We need the right-hand long side of the frame that holds a folding attic ladder in a ceiling, 1,000 a year. Measure from the outer face of the header and from the frame's underside.

- Header and end board are 20 thick, 82 high and 540 long, centred on the frame. Their outer faces are 1350 apart.
- The side's inner face must be 262 from the frame's centreline. The joist is 286 from it, and bolt heads 3.5 high must also pass.
- A steel pivot plate sits inside on four M6 bolts, at 615 and 665 along, 20 and 62 up. With a climber on one side, the ladder's arm loads it with 1,600 N and 106 Nm.
- A spring bracket takes one M6 bolt at 56 along, 49 up. The spring pulls up to 400 N along the frame.

The frame must stay square while it is carried and fitted.

The joist leaves 24 mm outside the inner face, less 3.5 for bolt heads. A planed pine board 18 thick fits with 2.5 to spare. It is 1350 long and 82 high, like the boards it meets, and is sawn from stock and drilled in a jig.

The end boards reach 270 from the centreline, 8 past the inner face. Each end therefore has a rebate 20 long and 8 deep. It gives the glue a shoulder and sets the frame's width, and 10 mm of wood remains outside it. Two 1.2 pilot holes at each end, 26 and 56 up, guide the nails into the end boards without splitting the thin wood.

The five bolt holes are 6.6. On each of the four pivot bolts, 33 from their common centre, the moment makes 106,000 / (4 x 33) = 800 N and the pull another 400. At worst 1,200 / (6 x 18) = 11 MPa presses on the pine, which it bears. Long edges are eased by 1.5 for handling.

The part in FreeCAD (millimetres):

```python
"""Right frame side."""

import FreeCAD as App
import Part
from FreeCAD import Vector

BOARD, THIN_BOARD, EASE = 20, 18, 1.5                # planed ladder-grade pine, clear of knots in the treads and at the hinges; frame sides and handrail are thin
HOLE_M6 = 6.6
NAIL_PILOT = 1.2
FRAME_L = 1350
FRAME_H = 82
REBATE, CORNER_NAILS = 8, (26, 56)
PIVOT_X = 640
PIVOT_Z = FRAME_H / 2
PIVOT_BOLTS = [(PIVOT_X + dx, PIVOT_Z + dz) for dx in (-25, 25) for dz in (-21, 21)]       # the lower row keeps clear of a fold at the pivot plate's lower edge
CORNER_BOLT = (56, 49)
FRAME_BOLTS = PIVOT_BOLTS + [CORNER_BOLT]
FRAME_NAILS = [(x, z) for x in (BOARD / 2, FRAME_L - BOARD / 2) for z in CORNER_NAILS]


# Planed pine along x
side = Part.makeBox(FRAME_L, FRAME_H, THIN_BOARD)
side = side.makeFillet(EASE, [e for e in side.Edges if abs(e.Curve.Direction.x) > 0.9])

holes = [Part.makeCylinder(HOLE_M6 / 2, THIN_BOARD, Vector(x, z, 0)) for x, z in FRAME_BOLTS]
holes += [Part.makeCylinder(NAIL_PILOT / 2, THIN_BOARD, Vector(x, z, 0)) for x, z in FRAME_NAILS]

rebates = [
    Part.makeBox(2 * BOARD, 2 * FRAME_H, 2 * REBATE, Vector(x - BOARD, -FRAME_H / 2, THIN_BOARD - REBATE))
    for x in (0, FRAME_L)
]

result = side.cut(holes).cut(rebates)
Part.show(result)
```
